- The hand's end of a sprayer's air pump: pushed down with the palm, pulled up with the fingers, some 40 times a filling.
- Datum: the face on the sprayer's head where this part stops at the bottom of the stroke. That face is a ring, 5.3 mm inside and about 10 mm outside.
- Rod: stainless, 5 mm, on the same axis, with a head 8 mm across and 3 mm thick whose top lies 37.5 mm above the datum. The joint must not loosen.
- A lever lies round the rod, which runs through a window in it. The window is about 11.8 mm wide at the top, and its edge stands up to 4 mm above the datum, so the foot of this part has to fit inside it. Under the grip the lever rises to about 8 mm above the datum on one side; fingers still have to get under the grip there.
- Push: up to 170 N, also against the stop. The pull is much lighter.
- Wet or oily hands, garden and workshop use.
- 100,000 a year.

A palm that pushes with 170 N wants a broad, round top, so the knob is a mushroom 40 mm across with a 12 mm flat. I mould it in PP directly on the rod. The plastic closes round the rod's head, which then can't pull out, and the push bears on the head's top at 170 / 50 = 3.4 MPa.

The crown's rim is 27 mm above the stop. That leaves about 19 mm for fingers over the lever, and more elsewhere.

A solid crown would sink as it cools, so it is hollow underneath, with a 2.5 mm wall and four 1.5 mm ribs that tie it to the boss.

The boss runs down the rod and lands on the stop. It is 10.4 mm across at the foot and widens to 12 mm at the rim, which gives draft and a stiffer root. At the bottom of the stroke the foot stands in the lever's window, with about 0.6 mm to spare on either side.

The part in FreeCAD (millimetres):

```python
"""Knob."""

import math
import FreeCAD as App
import Part
from FreeCAD import Vector

DRAFT = 1
KNOB_D, KNOB_H, DOME_H, KNOB_FLAT_D, KNOB_ARC = 40, 40, 13, 12, 15
BOSS_D, BOSS_TOP_D = 10.4, 12
KNOB_WALL, KNOB_RIBS, KNOB_RIB_T = 2.5, 4, 1.5
ROD_D = 5
ROD_HEAD_D, ROD_HEAD_T, ROD_IN_KNOB = 8, 3, KNOB_H - KNOB_WALL


def slab(length, width, z, bottom, top, lean):
    """A slab along X: so wide at height z, with sides that lean outward above it."""
    low, high = (width / 2 + (h - z) * math.tan(math.radians(lean)) for h in (bottom, top))
    x = -length / 2
    outline = Part.makePolygon([
        Vector(x, -low, bottom),
        Vector(x, low, bottom),
        Vector(x, high, top),
        Vector(x, -high, top),
        Vector(x, -low, bottom),
    ])
    return Part.Face(outline).extrude(Vector(length, 0, 0))


def knob_dome(wall=0):
    """The mushroom's crown, or the room under it."""
    rim, top = KNOB_H - DOME_H, KNOB_H - wall
    radius = KNOB_ARC - wall
    start = Vector(KNOB_FLAT_D / 2, 0, top)
    end = Vector(KNOB_D / 2 - wall, 0, rim)
    chord = end - start
    sagitta = radius - math.sqrt(radius**2 - (chord.Length / 2) ** 2)
    outward = Vector(-chord.z, 0, chord.x).normalize()
    middle = (start + end) * 0.5 + outward * sagitta
    arc = Part.Arc(start, middle, end).toShape()
    lines = Part.makePolygon([end, Vector(0, 0, rim), Vector(0, 0, top), start])
    profile = Part.Face(Part.Wire([arc] + lines.Edges))
    return profile.revolve(Vector(0, 0, 0), Vector(0, 0, 1), 360)


def knob_outside():
    """Crown, boss and ribs, from the end of the boss."""
    rim, roof = KNOB_H - DOME_H, KNOB_H - KNOB_WALL
    profile = Part.makePolygon([
        Vector(0, 0, 0),
        Vector(BOSS_D / 2, 0, 0),
        Vector(BOSS_TOP_D / 2, 0, rim),
        Vector(BOSS_TOP_D / 2 + 0.2, 0, roof + 1),
        Vector(0, 0, roof + 1),
        Vector(0, 0, 0),
    ])
    boss = Part.Face(profile).revolve(Vector(0, 0, 0), Vector(0, 0, 1), 360)
    boss = boss.makeFillet(1, [e for e in boss.Edges if e.CenterOfMass.z < 0.01])
    knob = knob_dome().cut(knob_dome(KNOB_WALL)).fuse(boss).removeSplitter()
    # Each slab makes two opposite ribs
    rib_pair = slab(KNOB_D, KNOB_RIB_T, rim, rim + 4, KNOB_H, DRAFT).common(knob_dome(1))
    for i in range(KNOB_RIBS // 2):
        ribs = rib_pair.rotated(Vector(0, 0, 0), Vector(0, 0, 1), i * 360 / KNOB_RIBS)
        knob = knob.fuse(ribs).removeSplitter()
    return knob


def make_rod():
    head = Part.makeCylinder(ROD_HEAD_D / 2, ROD_HEAD_T, Vector(0, 0, ROD_IN_KNOB - ROD_HEAD_T))
    return Part.makeCylinder(ROD_D / 2, ROD_IN_KNOB).fuse(head).removeSplitter()


# The rod that it is moulded on
result = knob_outside().cut(make_rod()).removeSplitter()
Part.show(result)
```
